Front cover of a mains-powered bench instrument, 538 mm wide and 915 mm high. Positions are (x, z) in mm from centre plane and bench; depths are from its face. A steel bulkhead lies 19 mm deep, with M4 holes at x ±170, z 130, 390 and 800. Side and top covers start at 43.5 mm; the base's top is at z 45. Plate carriers run out through it, within x ±95, z 262 to 347. A fascia covers x ±181 above z 221. A 106 x 232 mm pod stands at (170,546), with M4 threads at (134,450), (206,450) and (200,644); its switch and plugs reach back within x 150 to 190, z 475 to 635. Cooling air enters opposite bulkhead holes at x ±210.5 and z 193.5, joined by R54 bends. The stop button is pushed with 15 N. Indoors; 150 a year.

At 150 a year an injection tool for a panel 870 mm tall would not pay, so this is 4 mm ABS V0, formed hot over a tool and then routed. V0 suits a cover in front of mains equipment.

- **Shape for forming:** the upright edges have a 45 mm radius but end 43 mm back, so they still lean about 2.5 degrees there. The top leans 2 degrees. Both come off the tool.
- **Fixing:** 15 mm remains between its back and the bulkhead. Separate bonded bosses bridge it, so no fixing screw of the shell shows on the face.
- **Opening:** 202 x 95 mm leaves the carriers 6 mm at each side and 5 mm above and below.
- **Pod:** a 48 x 176 mm window passes switch and plugs; three 4.5 mm holes take its screws from behind.
- **Vents:** slots 6.5 mm wide follow the bulkhead's holes. They are short, so that bridges tie the face together, and the right row stops 13 to 14 mm short of the pod.

The part in CadQuery (millimetres):

```python
"""Front shell."""

import math
import cadquery as cq

WIDTH, HEIGHT, CORNER, EDGE = 538, 915, 45, 8
WALL = 4
RIM = 43
DRAFT = 2
FOOT_H = 25
BASE_T = 20
FLOOR = FOOT_H + BASE_T
OPENING, OPENING_R, OPENING_Z = (202, 95), 8, 304.5
VENT_W, VENT_X, VENT_Z, VENT_R, VENT_PITCH, VENT_SILL = 6.5, 210.5, 193.5, 54, 95, 103
VENT_SPANS = [(819, 902), *[(724.5 - k * VENT_PITCH, 813 - k * VENT_PITCH) for k in range(5)], (257, 338)]
VENT_SPANS_RIGHT = [*VENT_SPANS[:2], (675, VENT_SPANS[2][1]), (VENT_SPANS[5][0], 416), VENT_SPANS[6]]
VENT_CORNER = 1.6
POD_AT = (170, 546)
POD_WINDOW = (48, 176)
POD_WINDOW_Y = 7
POD_SCREWS = [(-36, -96), (36, -96), (30, 98)]
CLEAR = {3: 3.4, 4: 4.5, 5: 5.5}


def skin(inset):
    """The outside of a formed cover, or with an inset its inside; the top leans by the draft."""
    front, back = inset, 4 * CORNER - inset
    lean = math.tan(math.radians(DRAFT))
    top = HEIGHT - inset
    return (
        cq.Workplane("YZ")
        .polyline([(front, 0), (back, 0), (back, top + lean * (back - RIM)), (front, top + lean * (front - RIM))])
        .close()
        .extrude(WIDTH / 2 - inset, both=True)
        .edges("|Z")
        .fillet(CORNER - inset)
        .faces(">Z")
        .edges()
        .fillet(EDGE - inset)
        .intersect(
            cq.Workplane("XY", origin=(0, 0, FLOOR)).box(2 * WIDTH, RIM, 2 * HEIGHT, centered=(True, False, False))
        )
    )


def vent_slots():
    """The U of vent slots, through the front wall."""
    slots = cq.Workplane("XZ")
    for x, spans in ((-VENT_X, VENT_SPANS), (VENT_X, VENT_SPANS_RIGHT)):
        for a, b in spans:
            slots = slots.moveTo(x, (a + b) / 2).rect(VENT_W, b - a)
    slots = slots.pushPoints([(k * VENT_SILL, VENT_Z) for k in (-1, 0, 1)]).rect(VENT_SILL - VENT_W, VENT_W)

    inner, outer = VENT_R - VENT_W / 2, VENT_R + VENT_W / 2
    for s, start in ((-1, 183.5), (1, 270.5)):

        def at(r, turn):
            angle = math.radians(start + turn)
            return (s * (VENT_X - VENT_R) + r * math.cos(angle), VENT_Z + VENT_R + r * math.sin(angle))

        slots = (
            slots.moveTo(*at(outer, 0))
            .threePointArc(at(outer, 43), at(outer, 86))
            .lineTo(*at(inner, 86))
            .threePointArc(at(inner, 43), at(inner, 0))
            .close()
        )
    return slots.extrude(-WALL).edges("|Y").fillet(VENT_CORNER)


def on_pod(points):
    return [(POD_AT[0] + x, POD_AT[1] + y) for x, y in points]


front_windows = (
    cq.Workplane("XZ")
    .moveTo(0, OPENING_Z)
    .rect(*OPENING)
    .pushPoints(on_pod([(0, POD_WINDOW_Y)]))
    .rect(*POD_WINDOW)
    .extrude(-WALL)
    .edges("|Y")
    .fillet(OPENING_R)
)
screw_holes = cq.Workplane("XZ").pushPoints(on_pod(POD_SCREWS)).circle(CLEAR[4] / 2).extrude(-WALL)

result = skin(0).cut(skin(WALL)).cut(vent_slots()).cut(front_windows).cut(screw_holes)
```
